Inside a cast-resin bushing, a conducting layer near earth potential must keep the field of a live rod out of the air gaps round the bushing. Positions run from the inner face of the tank wall, positive to the outside.

- Live rod: 25 mm, concentric, 13.9 kV. Keep 10 mm of resin to it.
- To be shielded: the wall's hole (0 to 3), a current transformer and a cable connector's mouth at 99.5.
- Resin surface: 70 mm across, ending in a shoulder at 110.5. Keep 5 mm of resin to both.
- Three terminals with 8 mm feet connect to its outside: two at 12, 60° each side of the underside, and one at 89, underneath.
- Coupling to the rod: at least 10 pF; resin permittivity 4.
- Resin must fill both sides and shrink without parting.
- No dedicated press die. Yearly need: 20,000.

The shielded zone sets the length: 125 mm, from 23 mm inside the wall face to 102 mm outside it. A 50 mm bore leaves 12.5 mm of resin to the rod, where the field is 13.9/(12.5 × ln 2) = 1.6 kV/mm. Coupling is about 40 pF.

Soft brass sheet, 0.4 mm thick, solders well and bends into tight beads. A turret with a standard 5.5 mm punch pierces it flat, so no press die is needed; then it is rolled and seamed. Staggered 5.5 mm holes open about 65% of the pierced area, and resin passing through them ties the inner and outer layers together. The webs are about 0.9 mm, over twice the sheet's thickness.

Both ends roll outwards through 270° into 4 mm beads, so the cut edges lie behind the wall, hidden from the rod. The beads measure 58 mm across and leave at least 6 mm of resin outside. One hole is left out under each terminal, and a plain strip along the top takes the seam.

CAD program (FreeCAD, mm):

```python
"""Screen. x runs outward along the axis from the screen's inner end, which lies at -23 from the tank wall's inner face; -Z is the underside."""

import math

import FreeCAD as App
import Part
from FreeCAD import Vector

SCREEN_LENGTH = 125
SCREEN_BORE = 50
SCREEN_T = 0.4
SCREEN_R = SCREEN_BORE / 2 + SCREEN_T
RIM_R, RIM_ARC = 2, 270  # both ends are rolled outward, so that their cut edges lie behind the screen
MESH_D, MESH_ROWS, MESH_PITCH, MESH_COLUMNS, MESH_ANGLE = 5.5, 21, 5.5, 45, 7.5
MESH_XS = [SCREEN_LENGTH / 2 + (k - MESH_ROWS // 2) * MESH_PITCH for k in range(MESH_ROWS)]
MESH_ANGLES = [(k - MESH_COLUMNS // 2) * MESH_ANGLE for k in range(MESH_COLUMNS)]  # from the underside; the seam lies on top
TERMINAL_SPREAD = 60
PADS = [(MESH_XS[5], -TERMINAL_SPREAD), (MESH_XS[5], TERMINAL_SPREAD), (MESH_XS[-2], 0)]
MESH = [(x, a) for i, x in enumerate(MESH_XS) for j, a in enumerate(MESH_ANGLES) if (i + j) % 2 and (x, a) not in PADS]


def rim_point(x, side, radius, angle):
    """A point of a rolled rim's profile, at an angle from the rim's lowest point."""
    t = math.radians(angle)
    return Vector(x + side * radius * math.sin(t), 0, SCREEN_BORE / 2 + RIM_R - radius * math.cos(t))


def rim_edges(x, side):
    """A rolled rim's profile, from the bore round to the screen's outside."""
    outer = [rim_point(x, side, RIM_R, a) for a in (0, RIM_ARC / 2, RIM_ARC)]
    inner = [rim_point(x, side, RIM_R - SCREEN_T, a) for a in (RIM_ARC, RIM_ARC / 2, 0)]
    return [
        Part.Arc(*outer).toShape(),
        Part.LineSegment(outer[-1], inner[0]).toShape(),
        Part.Arc(*inner).toShape(),
    ]


def mesh_hole(x, angle):
    """A cutter through the screen's wall, pointing outward."""
    a = math.radians(angle)
    outward = Vector(0, math.sin(a), -math.cos(a))
    base = Vector(x, 0, 0) + outward * (SCREEN_R - 2 * SCREEN_T)
    return Part.makeCylinder(MESH_D / 2, 4 * SCREEN_T, base, outward)


start, end = RIM_R, SCREEN_LENGTH - RIM_R
bore_line = Part.LineSegment(Vector(start, 0, SCREEN_BORE / 2), Vector(end, 0, SCREEN_BORE / 2)).toShape()
outside_line = Part.LineSegment(Vector(end, 0, SCREEN_R), Vector(start, 0, SCREEN_R)).toShape()
profile = Part.Wire([bore_line] + rim_edges(end, 1) + [outside_line] + rim_edges(start, -1)[::-1])

screen = Part.Face(profile).revolve(Vector(0, 0, 0), Vector(1, 0, 0), 360)
screen = screen.cut([mesh_hole(x, a) for x, a in MESH])

result = screen
Part.show(result)
```
